- Sets a pipette's tens of microlitres, 0 to 5, at 60° a digit. Datum: mid-plane of its finger rim, on the axis.
- It turns round a 6 mm tube, under a thrust plate at 23.6 mm, in a handle slot 2.6 mm high and 24 mm across.
- A greased follower that cannot turn presses up inside it, with up to 2 N during setting and 11 N in use. Its nose is 20° wide and reaches 5.3 mm radius at the tip, 24.4° and 5.4 mm at the root, on a hub that widens downward from 8.1 to 8.3 mm. The root stands on a 10.9 mm plate, 11.4 mm below the tip. The nose must stop at 22.1 mm for digit 5 and 2.037 mm lower for each digit less.
- Below the follower, a cam 14.9 mm across rises to 9.2 mm.
- On the window's side, an ejector button slides down to 12.2 mm and leaves 6.9 mm radius.
- Digits are read at 4 mm, inside a 9.5 mm radius; the handle's side walls leave 9.3 mm. Above 6.65 mm, saddles leave 9.25 mm.
- A sprung 2 mm ball clicks in at 7.25 mm. At each digit a 1.6 × 1.2 mm lock pin enters 1.6 mm from below, 9.7 mm out.
- With Z up, the nose bears on +X, the digits are read from -Y and the ball comes from +Y. The lock pin's centre is at X 4.1, Y 8.8 mm, its 1.6 mm side along X.
- 15 to 40 °C; 5,000 a year.

Finger rim, digit drum and staircase are one moulding, so no joint adds play between digit and height. PPS-GF40 is stiff and takes up hardly any water, which keeps the steps true. One mould half cuts them all.

- The staircase hangs in a 13 mm tower above the drum. Its treads are level over 24°, so load cannot turn the dial, and the 20° nose may sit 2° off either way.
- That leaves 36° for each ramp. At 4.8 mm radius this is a 3.0 mm run for a 2.04 mm rise, or 34°: steep enough to need its grease.
- A post between digits 5 and 0 ends the travel.
- The bore is 15.4 mm wide up to 9.5 mm, which clears the cam below by 0.3 mm.
- Six notches, 0.65 mm deep, take the ball. Six holes, 1.9 × 1.5 mm, admit the lock pin only on a digit.
- The rim is 23.4 mm across, with 60 ribs for grip.
- The digits 0 to 5 are pad-printed on the drum in white two-part ink, as a blank drum could not be read and moulded digits would need slides in the mould. They stand upright, 2.5 mm high, centred at 4 mm, each 90° clockwise of its own tread as seen from above.
- PPS takes ink poorly, so the black drum is plasma-treated just before printing, and greased only afterwards.
- Rim and drum look alike at all six digits, so the printing jig locates on the staircase's post. Digits printed one place out would misstate the volume by at least 10 µL.

The model, in CadQuery:

```python
"""Tens dial."""

import math
import cadquery as cq

DRAFT = 0.6
PISTON_D = 2.5  # ground stainless steel
MM_PER_UL = 4 / (math.pi * PISTON_D**2)
DIAL_PITCH = 10.5
DIAL_R = 11.7
DIAL_T = 2
DIAL_RIBS = 60
DRUM_R = 9.1
TENS_Z = 143 + 2 * DIAL_PITCH
TENS_CLICK = 60
TENS_TREAD = 24
NOTCH = 0.65
TRACK_Z = 6.35
DIAL_BORE_R = 7.7
CAM_R = 6.6
CAM_BORE_R = 5.55
HUB_R = 4.1
CAM_FLOOR = 1.5
NOSE_H = 11.4
NOSE_ANGLE = 22
PLATE_T = 1.5
DATUM_Z = 187.6
STAGE = CAM_FLOOR + NOSE_H + PLATE_T
FOLLOWERS = [DATUM_Z - STAGE, DATUM_Z - 2 * STAGE - 9 * MM_PER_UL, DATUM_Z - 3 * STAGE - 9.9 * MM_PER_UL]
TUBE_D = 6
LOCK_X = 4.1
LOCK_T = 1.6
LOCK_R = 9.7


def revolved(*outline):
    """A body of revolution about Z from (radius, z) corners."""
    return cq.Workplane("XZ").polyline(outline).close().revolve(360, (0, 0, 0), (0, 1, 0))


def polar(radius, angle):
    return radius * math.cos(math.radians(angle)), radius * math.sin(math.radians(angle))


def section(angle, drop, lean):
    """A radial section of the staircase, turned about Z and leaning about its radius."""
    wire = cq.Wire.makePolygon([(3, 0, 0.5), (8, 0, 0.5), (8, 0, -drop), (3, 0, -drop)], close=True)
    return wire.moved(cq.Location((0, 0, 0), (0, 0, 1), angle) * cq.Location((0, 0, 0), (1, 0, 0), lean))


def staircase(digits, click, tread, rise):
    """Level treads under z = 0, the highest digit on +X, joined by ramps and ended by a stop post."""
    last, post_half = (digits - 1) * click, (360 - (digits - 1) * click - NOSE_ANGLE) / 2
    stations = [(k * click + side * tread / 2, k * rise, 0) for k in range(digits) for side in (-1, 1)]
    stations[0], stations[-1] = (-NOSE_ANGLE / 2, 0, 0), (last + NOSE_ANGLE / 2, (digits - 1) * rise, 0)
    stop = [(last + NOSE_ANGLE / 2 + post_half * k, (digits - 1) * rise + 1, lean) for k, lean in enumerate((0, 0, -DRAFT))]
    steps, post = [cq.Solid.makeLoft([section(*station) for station in run], True) for run in (stations, stop)]
    return (
        cq.Workplane(obj=steps)
        .union(cq.Workplane(obj=post))
        .intersect(revolved((HUB_R + 0.12, 1), (CAM_BORE_R + 0.4, 1), (CAM_BORE_R + 0.4, -12), (HUB_R + 0.25, -12)))
    )


def cup(length):
    """A cam's body under z = 0: a floor that runs on the frame tube, and a wall."""
    return revolved((TUBE_D / 2 + 0.08, 0), (CAM_R - 0.06, 0), (CAM_R + 0.06, -length), (CAM_BORE_R + 0.06, -length), (CAM_BORE_R - 0.06, -CAM_FLOOR), (TUBE_D / 2 + 0.08, -CAM_FLOOR))


def wheel(click, top):
    """A dial's ribbed rim and digit drum, with a detent notch above each digit and a hole for the lock."""
    half, count = DIAL_T / 2, 360 // click
    rim = (
        cq.Workplane("XY")
        .polyline([polar(DIAL_R - 0.4 * (k % 2), k * 180 / DIAL_RIBS) for k in range(2 * DIAL_RIBS)])
        .close()
        .extrude(half, both=True)
    )
    notch = (
        cq.Workplane("XY")
        .transformed(rotate=(0, -0.7, 0), offset=(0, 0, TRACK_Z))
        .polyline([(0, 0), polar(2, -60), polar(2, 60)])
        .close()
        .extrude(top)
        .val()
    )
    notches = cq.Workplane("XY").polarArray(DRUM_R - NOTCH, 90, 360, count).eachpoint(lambda loc: notch.moved(loc))
    drum = revolved((0, half), (DRUM_R + 0.04, half), (DRUM_R - 0.06, top), (0, top)).cut(notches)
    lock = (
        cq.Workplane("XY")
        .box(LOCK_T + 0.3, 1.5, DIAL_T)
        .translate((LOCK_X, math.sqrt(LOCK_R**2 - LOCK_X**2), 0))
        .val()
    )
    locks = cq.Workplane("XY").polarArray(0, 0, 360, count).eachpoint(lambda loc: lock.moved(loc))
    return rim.union(drum).cut(locks)


# The digits are printed on the drum: digit n upright, centred at z = 4 and at 60 * (5 - n) - 90 degrees about Z
top, ceiling = DATUM_Z - TENS_Z, FOLLOWERS[0] + 0.3 - TENS_Z
result = (
    wheel(TENS_CLICK, ceiling + 1.3)
    .cut(revolved((0, -2), (DIAL_BORE_R + 0.12, -2), (DIAL_BORE_R, ceiling), (CAM_BORE_R + 0.3, ceiling), (CAM_BORE_R + 0.3, top), (0, top)))
    .union(cup(top - ceiling).translate((0, 0, top)))
    .union(staircase(6, TENS_CLICK, TENS_TREAD, 10 * MM_PER_UL).translate((0, 0, top - CAM_FLOOR)))
)
```
